Six identical push buttons on a hand-held remote work switches that lie deep below its top face. Design the button; 600,000 are needed a year.

Depths are from the housing's outer top face.

- Guide: a round sleeve in the housing, 9 mm deep. Its bore is 8.2 mm near the face and 8.0 mm at its lower end; a 0.5 mm chamfer opens it to 9.2 mm at the face.
- Switch: plunger 3.3 mm across, top at 15.4 mm, travel 0.25 mm; body from 16.9 mm.
- Below the sleeve there is free room to 5.5 mm from the axis.
- Thumb force up to 20 N.
- The housing's top lies face down during assembly and the buttons are dropped in from inside. Afterwards they must not come out, jam when pressed off the middle, or keep a switch pressed.

The switch is 15.4 mm down, so the button is a long hollow plunger, moulded in ABS.

Its body is 7.6 mm across and runs through the whole 9 mm sleeve, with 0.2 mm of play all round at the lower end. That length keeps it from tilting and jamming under an off-centre thumb. Below the sleeve a flange, 9.4 mm across and 1.1 mm thick, stops it from coming out. It hangs 0.35 mm short of the sleeve, so no sum of tolerances can hold the switch down.

A solid button would sink and cool slowly. Instead a skirt about 1 mm thick surrounds a central stem, 1.9 mm across at its foot, which meets the plunger. At 20 N the stem carries 20/2.8 = 7 MPa.

The top stands 1 mm above the housing, with a bevelled edge. The mould parts under the flange, and the gate there stays out of sight.

The part in build123d (millimetres):

```python
"""Key, with its top up. Heights count from the housing's underside; the housing's outer top face is at REMOTE_H."""

import math
from build123d import *

KEY_SWITCH = (6, 5)
REMOTE_H = 42
REMOTE_BOARD_Z, REMOTE_BOARD_T = 20, 1.6
KEY_D = 7.6
KEY_FOOT = 33
KEY_FLANGE = (0.9, 1.1)
KEY_PLAY = 0.35  # over each flange, so that no tolerance holds a switch down


def polar(radius, degrees):
    return radius * math.cos(math.radians(degrees)), radius * math.sin(math.radians(degrees))


def turned(profile, start=20):
    """A body of revolution about z from (radius, z) points."""
    return Solid.revolve(Face(Wire.make_polygon([(*polar(r, start), z) for r, z in profile])), 360, Axis.Z)


r, top, foot = KEY_D / 2, REMOTE_H + 1, REMOTE_BOARD_Z + REMOTE_BOARD_T + KEY_SWITCH[1]
rim, under = r + KEY_FLANGE[0], KEY_FOOT - KEY_PLAY - KEY_FLANGE[1]
with BuildPart() as key:
    add(turned([(0, foot), (0.95, foot), (1.15, top - 1.2), (r - 1.15, top - 1.2), (r - 1, under), (rim, under), (rim, KEY_FOOT - KEY_PLAY), (r, KEY_FOOT - KEY_PLAY), (r - 0.1, top - 0.5), (r - 0.6, top), (0, top)]))

result = key.part
```
